- Keeps four propellers off people and walls on a 110 g quadcopter.
- Datum: craft centre on the floor, x left, y rearward, z up, mm.
- Propellers: 50.8 diameter at (±30.76, ±30.76), between z = 7 and 12. They draw air from above.
- It hangs from the housing, which has M2 threads opening downward: (±27.3, 0) in faces at z = 14, (0, ±28.5) in faces at z = 12.
- The housing's side horns, 6.6 wide, end at x = ±35 to ±35.6. Their undersides slope from z = 14 at x = ±29.8 to z = 11.9 at the tip.
- An antenna keel, 4.7 wide, runs rearward from y = 38.6 with its underside at z = 9.4.
- The housing's tub stands between the arms' roots, with its sides at x = ±22.7 and y = ±24.3.
- Load: 11 N inward on any outer side, with no blade contact.
- Case pocket: 155 long, 140 wide.
- Damp air; 20,000 a year.

Stiffness in damp air decides the material. Unfilled nylon would give about five times as much as PA6-GF30, and I have only 1.8 mm between blade tip and ring. I estimate 0.6 mm of movement at 11 N, still to be tested.

One moulding joins four octagonal lobes, so neighbours share a bump. The ring is 4.7 mm high and 1.5 to 2 mm thick. Its section is a funnel that widens upward by 3 mm, to lead the air in and stiffen the rim. Over the outer flats it is 125 mm wide.

Four arms run inward to the screws. They are hollow from below with walls of 1 mm or more, which keeps them light and free of sinks, and have 1.5 mm pads under the screw heads. Each side arm hooks round the tip of a horn with 0.2 mm of play. The screws have only 0.1 mm in their holes, so they take a sideways push first, and the hook backs them once a crash forces the guard further. The rear arm has a trough for the antenna's keel; outside the ring its side walls, 1.1 mm high under the web, are only 0.9 mm thick.

The part in build123d (millimetres):

```python
"""Guard."""

from functools import cache
from math import radians, sqrt, tan
from build123d import *

MOTOR_DIAGONAL = 87
MOTOR_XY = MOTOR_DIAGONAL / 2 / sqrt(2)
PLATE_Z, PLATE_T = 21, 2
TOP = PLATE_Z + PLATE_T
DRAFT = 0.6  # degrees, on all mouldings
M2_CLEAR = 2.2
WING_SCREW_X = 27.3
GUARD_Z, GUARD_TOP, GUARD_LIP_Z = 7.3, 12, 10.7
RING_OUTSIDE = [(GUARD_Z, 28.7), (8.4, 28.8), (GUARD_LIP_Z, 31.7), (GUARD_TOP, 31.7)]  # height, distance of the flats from the motor
RING_INSIDE = [(GUARD_Z, 27.2), (9, 27.3), (GUARD_TOP, 30.2)]
RING_CORNER_CENTRE = 22.7
WEB_R, WEB_HALF, WEB_T = 50.6, 5.6, 1.7
GUARD_ARM_HALF, GUARD_ROOT_HALF, GUARD_FLARE, GUARD_WALL = 3.4, 4.3, 5, 1.1
SIDE_ROOT, END_ROOT, END_SCREW_Y, END_ARM_HALF = 23, 24.6, 28.5, 3.6  # where the side and end arms start; screws and half width of the end arms
GUARD_SEAT = GUARD_TOP - GUARD_WALL
GUARD_PAD = 1.5  # under the screw heads
DECK_Z = 14  # underside of the housing's horns, nose and tail
SEAM = [(29.5, DECK_Z), (35.2, 11.6, 0.8), (35.8, 16.6)]  # where a side arm hooks round its horn
RAMP = [(31.3, TOP), (33.3, 19.5), SEAM[-1], (40, 13.5), (45, GUARD_TOP)]
SADDLE_Y, SADDLE_HALF, SADDLE_Z = 37.8, 2.55, 9.2  # room for the antenna's keel
GUARD_SCREWS = [(WING_SCREW_X, 0, DECK_Z), (-WING_SCREW_X, 0, DECK_Z), (0, END_SCREW_Y, GUARD_TOP), (0, -END_SCREW_Y, GUARD_TOP)]


def outline(corners):
    """A flat face through corners (x, y) or (x, y, radius)."""
    anticlockwise = sum(a[0] * b[1] - a[1] * b[0] for a, b in zip(corners, [*corners[1:], corners[0]])) > 0
    with BuildSketch() as face:
        Polygon(*(p[:2] for p in corners[::1 if anticlockwise else -1]), align=None)
        for x, y, *radius in corners:
            if radius:
                fillet(face.vertices().sort_by_distance((x, y, 0))[0], radius[0])
    return face.sketch


def drafted(face, z0, z1, draft=DRAFT):
    """The face at height z0, narrowing toward z1."""
    with BuildPart() as prism:
        with BuildSketch(Plane.XY.offset(z0)):
            add(face)
        extrude(amount=z1 - z0, taper=draft)
    return prism.part


def oblong(x0, x1, y0, y1, *radius):
    return outline([(x0, y0, *radius), (x1, y0, *radius), (x1, y1, *radius), (x0, y1, *radius)])


def lobes(flat):
    """Four octagons round the motors, open toward the middle; flat: from a motor's axis to its flats."""
    near, radius = flat * tan(radians(22.5)), flat - RING_CORNER_CENTRE
    quarter = [(flat * sqrt(2), 0), *((MOTOR_XY + x, MOTOR_XY + y, radius) for x, y in ((flat, -near), (flat, near), (near, flat), (-near, flat)))]
    return outline([(x * c - y * s, x * s + y * c, *r) for c, s in ((1, 0), (0, 1), (-1, 0), (0, -1)) for x, y, *r in quarter])


def funnel(rows):
    with BuildPart() as solid:
        for z, flat in rows:
            with BuildSketch(Plane.XY.offset(z)):
                add(lobes(flat))
        loft(ruled=True)
    return solid.part


def guard_arm(root, width=GUARD_ARM_HALF):
    """An arm along +x, from its root to under the web, still solid and uncut up to z = 23."""
    half = [(root, GUARD_ROOT_HALF, 0.5), (root + GUARD_FLARE, width, 8), (WEB_R, width)]
    return drafted(outline([*half, *((x, -y, *r) for x, y, *r in reversed(half))]), GUARD_Z, TOP)


def ramp_room(below=0):
    """All that lies over the ramp on +x."""
    with BuildPart() as room:
        with BuildSketch(Plane.XZ):
            with BuildLine():
                slope = Spline(*((x - below, z - below) for x, z in RAMP))
                Polyline(slope @ 1, (WEB_R + 1, GUARD_TOP - below), (WEB_R + 1, TOP + 1), (RAMP[0][0] - below, TOP + 1), slope @ 0)
            make_face()
        extrude(amount=WEB_HALF, both=True)
    return room.part


def side_rise():
    """What a side arm has over the ring: the pad for the screw and the foot of the ramp."""
    with BuildPart() as rise:
        add(guard_arm(SIDE_ROOT))
        with BuildSketch(Plane.XZ):
            add(outline([(SIDE_ROOT - 1, GUARD_SEAT - 1), (SIDE_ROOT - 1, DECK_Z), *SEAM[:2], (SEAM[2][0] + 0.12, SEAM[2][1] + 1), (RAMP[-1][0], SEAM[2][1]), (RAMP[-1][0], GUARD_LIP_Z), (40, GUARD_SEAT - 1)]))
        extrude(amount=WEB_HALF, both=True, mode=Mode.INTERSECT)
        add(ramp_room(), mode=Mode.SUBTRACT)
    return rise.part


def seam_notch():
    """The hook in a side arm, into which the horn's tip drops."""
    with BuildPart() as notch:
        with BuildSketch(Plane.XZ):
            add(outline([*SEAM, (SEAM[0][0], SEAM[2][1])]))
        extrude(amount=WEB_HALF, both=True)
    return notch.part


@cache
def guard_channels():
    """The hollows under the four arms."""
    half, floor = GUARD_ARM_HALF - GUARD_WALL, GUARD_Z - 1
    seat, end_seat, roof = DECK_Z - GUARD_PAD, GUARD_TOP - GUARD_PAD, GUARD_SEAT - 0.1
    side = [(SIDE_ROOT + 1, floor), (SIDE_ROOT + 1.2, seat), (29.5, seat), (34.6, roof), (36.6, roof), (37, 14), (41, roof + 0.5), (42, roof), (WEB_R + 1, roof), (WEB_R + 1, floor)]
    ends = [[(END_ROOT + 1, floor), (END_ROOT + 1.2, end_seat), (END_SCREW_Y + 2.5, end_seat), (END_SCREW_Y + 4, GUARD_SEAT), (end - 0.2, GUARD_SEAT), (end, floor)] for end in (SADDLE_Y - GUARD_WALL, WEB_R + 1)]
    channels = []
    for turn, section in zip((0, 180, 90, 270), (side, side, *ends)):
        with BuildPart() as channel:
            add(drafted(oblong(0, WEB_R + 2, -half, half), floor, TOP))
            with BuildSketch(Plane.XZ):
                add(outline(section))
            extrude(amount=WEB_HALF, both=True, mode=Mode.INTERSECT)
        channels.append(channel.part.rotate(Axis.Z, turn))
    return channels


def saddle_room():
    """The trough in the rear arm, in which the antenna's keel lies"""
    return drafted(oblong(-SADDLE_HALF, SADDLE_HALF, SADDLE_Y, WEB_R + 1), GUARD_TOP + 1, SADDLE_Z)


@cache
def make_guard():
    arms = [arm.rotate(Axis.Z, turn) for arm, first in ((guard_arm(SIDE_ROOT), 0), (guard_arm(END_ROOT, END_ARM_HALF), 90)) for turn in (first, first + 180)]
    with BuildPart() as air:
        add(funnel(RING_INSIDE))
        add(arms, mode=Mode.SUBTRACT)
    with BuildPart() as guard:
        add(funnel(RING_OUTSIDE))
        with BuildSketch(Plane.XY.offset(GUARD_TOP - WEB_T)):  # webs between the lobes
            with PolarLocations(0, 4):
                Polygon((WEB_R - WEB_HALF - 2, 0), (WEB_R - 1, -WEB_HALF - 2), (WEB_R, -WEB_HALF - 2), (WEB_R, WEB_HALF + 2), (WEB_R - 1, WEB_HALF + 2), align=None)
        extrude(amount=WEB_T)
        add(air.part, mode=Mode.SUBTRACT)
        with PolarLocations(0, 2):
            add(side_rise())
            add(seam_notch(), mode=Mode.SUBTRACT)
        add(guard_channels(), mode=Mode.SUBTRACT)
        add(drafted(oblong(-GUARD_ARM_HALF, GUARD_ARM_HALF, SADDLE_Y + 1, WEB_R - 0.2), GUARD_LIP_Z, SADDLE_Z - GUARD_WALL))  # saddle under the antenna
        add(saddle_room(), mode=Mode.SUBTRACT)
        for x, y, z in GUARD_SCREWS:
            with Locations((x, y, z)):
                Cylinder(M2_CLEAR / 2, 4, mode=Mode.SUBTRACT)
    return guard.part


result = make_guard()
```
